Between an electric screwdriver and a toothed belt pulley, this shaft passes up to 1.6 N m at 800 rpm in a dry, guarded machine; 120 are needed a year. From the front face of its bearing block, two 8 x 19 x 6 flanged bearings, with a 10.3 mm spacer between their inner rings, have the outer faces of those rings at 1.5 mm ahead and 20.8 mm behind, the pulley has an 8 mm bore from 2.8 to 23 mm ahead with two M4 set screws, 90 degrees apart, at 19.3, and the driver's 6.35 mm hexagon holder opens 39 mm behind and is 21 mm deep. The belt pulls sideways at 9.2 mm ahead with 140 N at full torque, pretension not included.

The overhung pulley bends the shaft most at the front bearing. With 10.7 mm from belt to bearing centre, 140 N gives 1.5 N m, or 30 MPa in an 8 mm section. The hexagon sees about 33 MPa in torsion. Both leave ample room for pretension in 42CrMo4, which is turned and then milled.

An 11 mm collar, 1.3 mm long, separates pulley and bearing and locates both. The bearing seat is 8.005 mm, so the inner rings are tight. A groove for an 8 mm circlip behind the second ring keeps the set together. The pulley's seat is 7.98 mm and slips on, with two flats 1 mm deep under its set screws.

The tail narrows to 7.2 mm, with a hexagon 6.34 mm across flats. It goes 20.5 mm into the holder and stops 0.5 mm short of the bottom, so the driver never pushes on the bearings.

CAD program (CadQuery, mm):

```python
"""Jackshaft. Its z runs from the pulley's end, 23 mm ahead of the bearing block's front face, toward the driver. Stations are the machine's, with that face at 105."""

import cadquery as cq
import math

LEAD_IN = 0.3
END_PLAY = 0.2  # before a circlip
PULLEY_Y, PULLEY_FLANGE, PULLEY_FACE = 89.5, 1.2, 10.3
PULLEY_W = PULLEY_FACE + 2 * PULLEY_FLANGE
SMALL_PULLEY_HUB_L = 7.5
JACK_BEARING_BORE, JACK_BEARING_FLANGE_W = 8, 1.5  # F698
JOURNAL_GRIP = 0.005
PAIR_PLAY = 0.3  # the spacer between a pair's inner rings holds their flanges that much clear of the housing, which leaves room for the rings' ISO 492 width tolerance
JACK_SEAT = JACK_BEARING_BORE + JOURNAL_GRIP
DECK_END = 246
MOUNT_T = 12
MOUNT_Y1 = DECK_END + MOUNT_T
POST_L = 40
DRIVER_Y, DRIVER_SHIFT = MOUNT_Y1 + POST_L, 99  # the flange of the machine's other screwdriver; this shaft's own stands that much further forward
HOLDER_NOSE = 55
SHANK_AF = 6.34
SHANK_D = 7.2
SHANK_L = 20.5
HOLDER_Y = DRIVER_Y - HOLDER_NOSE
BOSS_Y0 = 105
BOSS_Y1 = 124
JACK_CLIP_GROOVE, JACK_CLIP_SLOT = 7.6, 0.9  # DIN 471
JACK_Y0, JACK_SHOULDER_D, JACK_FLAT_R = PULLEY_Y - SMALL_PULLEY_HUB_L, 11, 3
JACK_SHOULDER, JACK_BACK = BOSS_Y0 - JACK_BEARING_FLANGE_W, BOSS_Y1 + JACK_BEARING_FLANGE_W + PAIR_PLAY
JACK_CLIP_Y, JACK_NECK_Y, JACK_HOLDER_Y = JACK_BACK + END_PLAY, 129, HOLDER_Y - DRIVER_SHIFT


def stepped(start, steps, lead=LEAD_IN):
    """(diameter, z) along a turned face, z from the station start. A step is (diameter, end station), or (diameter, end station, diameter there) for a cone; corners that stand out get a lead-in."""
    points, y = [], start
    for k, (d, end, *cone) in enumerate(steps):
        last = cone[0] if cone else d
        before = k == 0 or d - steps[k - 1][-1 if len(steps[k - 1]) > 2 else 0] > 2.5 * lead
        after = k == len(steps) - 1 or last - steps[k + 1][0] > 2.5 * lead
        points += [(d - 2 * lead, y), (d, y + lead)] if before and not cone else [(d, y)]
        points += [(last, end - lead), (last - 2 * lead, end)] if after and not cone else [(last, end)]
        y = end
    return [(round(d, 3), round(y - start, 3)) for k, (d, y) in enumerate(points) if k == 0 or (d, y) != points[k - 1]]


JACK_OUT = stepped(JACK_Y0, [(JACK_BEARING_BORE - 0.02, PULLEY_Y + PULLEY_W), (JACK_SHOULDER_D, JACK_SHOULDER), (JACK_SEAT, JACK_NECK_Y - 0.7), (JACK_SEAT, JACK_NECK_Y, SHANK_D), (SHANK_D, JACK_HOLDER_Y + SHANK_L)])

shaft = (
    cq.Workplane("XZ")
    .polyline([(0, 0), *[(d / 2, z) for d, z in JACK_OUT], (0, JACK_OUT[-1][1])])
    .close()
    .revolve(360, (0, 0), (0, 1))
)

groove = (
    cq.Workplane("XY", origin=(0, 0, JACK_CLIP_Y - JACK_Y0))
    .circle(JACK_SHOULDER_D / 2)
    .circle(JACK_CLIP_GROOVE / 2)
    .extrude(JACK_CLIP_SLOT)
)
shaft = shaft.cut(groove)

six_flats = (
    cq.Workplane("XY", origin=(0, 0, JACK_HOLDER_Y - 0.5 - JACK_Y0))
    .circle(JACK_SHOULDER_D / 2)
    .polygon(6, SHANK_AF / math.cos(math.radians(30)))
    .extrude(SHANK_L + 0.5)
)
shaft = shaft.cut(six_flats)

flat = (
    cq.Workplane("XY")
    .box(JACK_FLAT_R, 4 * JACK_FLAT_R, SMALL_PULLEY_HUB_L, centered=(False, True, False))
    .translate((JACK_FLAT_R, 0, 0))
)
for turn in (0, -90):
    shaft = shaft.cut(flat.rotate((0, 0, 0), (0, 0, 1), turn))

result = shaft
```
